We need a loose stop that lets a turret travel slightly more than one turn. It slides in an arc-shaped pocket in a base of cast aluminium A356. Radii are from the turning axis, heights from the pocket floor.

The pocket's inner wall is at 40.2, and outside it a bore of radius 46 passes by. The pin's groove, from the floor to height 8 and in to radius 42.5, cuts through both pocket ends; only above it do they reach out to 45.7, with a chamfer at the top 1 wide and 2 high. A cover sits at height 11, out to radius 41.5. In the floor is a track 3 wide and 2.5 deep, centred at radius 41.7, with round ends centred 17.2° either side of the middle.

A 7 mm radial pin on the turret, at height 4 with its tip at radius 42.9, pushes the dog. With the pin's centre at ±26°, its side toward the middle lines up with a pocket end. Coming from either side, it must stop 2° past the middle. The drive can stall at 90 N m. Wet, greasy, rarely moved; 300 a year.

The pin's stopping points settle the length. From the pin's centre at 2° to the pocket's mark at 26° is 24°; less the pin's 7 mm, the dog is about 11 mm long. Both ends are cut parallel to the pin at ±12° and meet it squarely.

The body runs from radius 40.4 to 45.6, leaving 0.2 mm inside and 0.4 mm outside, and stands 10.7 mm high under the cover. A 2.6 mm wide tongue below follows the track, so the dog cannot swing out against the passing bore. The tongue reaches the track's end together with the dog's face and shares the blow.

A stall puts 90 / 0.0443 = about 2,030 N on the pin. The round pin meets the flat end along a line 2.6 mm long, so it will leave a mark: at the 300 MPa or so where hard phosphor bronze yields, 2,030 / (2.6 × 300) = 2.6 mm wide and 0.25 mm deep at most, which lets the turret 0.3° further. The pin pushes about midway between the tongue and the part of the face that bears above the groove, so each passes on some 1,015 N: 135 MPa on 7.5 mm² of pocket end, which is under the 165 MPa at which cast A356 yields in the usual T6 temper. The tongue's round end has a radius of 1.3 mm and the track's 1.5 mm, so they first touch along a line and the track's end gives: at 165 MPa the dent is 1,015 / (2.5 × 165) = 2.5 mm wide and 0.24 mm deep at most. The pin, midway, follows by half of that, which lets the turret another 0.15° further. Phosphor bronze slides on wet aluminium without seizing. Milling from bar in two set-ups needs no tooling.

CAD program (CadQuery, mm):

```python
"""Stop dog. z = 0 is the tongue's underside, and the pocket floor lies at z = 2.5; the pocket's middle is toward -Y."""

import math

import cadquery as cq

PLUG_ANGLE = 90
STOP_NOSE = 7
DOG_ANGLE, DOG_HALF, DOG_INNER, DOG_OUTER, DOG_CORNER, DOG_HEIGHT, DOG_PLAY = PLUG_ANGLE + 180, 12, 40.4, 45.6, 2.5, 13.2, 0.2
TONGUE_HALF, TONGUE_HEIGHT, TRACK_WIDTH = 3.5, 2.5, 3  # the dog's tongue runs in a track, and the cover keeps it there
TRACK_R = DOG_INNER - DOG_PLAY + TRACK_WIDTH / 2


def polar(angle, r, side=0):
    """The point r out along the angle and side across it."""
    a = math.radians(angle)
    return (r * math.cos(a) - side * math.sin(a), r * math.sin(a) + side * math.cos(a))


def dog_body(half, inner, outer, corner, height):
    """Part of a ring; each end lies along the stop pin's side when the pin stands so far from the middle."""
    ends = [polar(DOG_ANGLE + way * half, r, -way * STOP_NOSE / 2) for r, way in ((inner - 8, -1), (outer + 8, -1), (outer + 8, 1), (inner - 8, 1))]
    sector = cq.Workplane("XY").polyline(ends).close().extrude(height)
    return (
        cq.Workplane("XY")
        .circle(outer)
        .circle(inner)
        .extrude(height)
        .intersect(sector)
        .edges("|Z")
        .edges(">Y")
        .fillet(corner)
    )


def track_body(half, width, height):
    start, end = DOG_ANGLE - half, DOG_ANGLE + half
    inner, outer = TRACK_R - width / 2, TRACK_R + width / 2
    return (
        cq.Workplane("XY")
        .moveTo(*polar(start, inner))
        .threePointArc(polar(DOG_ANGLE, inner), polar(end, inner))
        .threePointArc(polar(end, TRACK_R, width / 2), polar(end, outer))
        .threePointArc(polar(DOG_ANGLE, outer), polar(start, outer))
        .threePointArc(polar(start, TRACK_R, -width / 2), polar(start, inner))
        .close()
        .extrude(height)
    )


tongue = track_body(TONGUE_HALF, TRACK_WIDTH - 2 * DOG_PLAY, TONGUE_HEIGHT)
dog = dog_body(DOG_HALF, DOG_INNER, DOG_OUTER, DOG_CORNER, DOG_HEIGHT - TONGUE_HEIGHT).translate((0, 0, TONGUE_HEIGHT))

result = dog.union(tongue, clean=False)
```
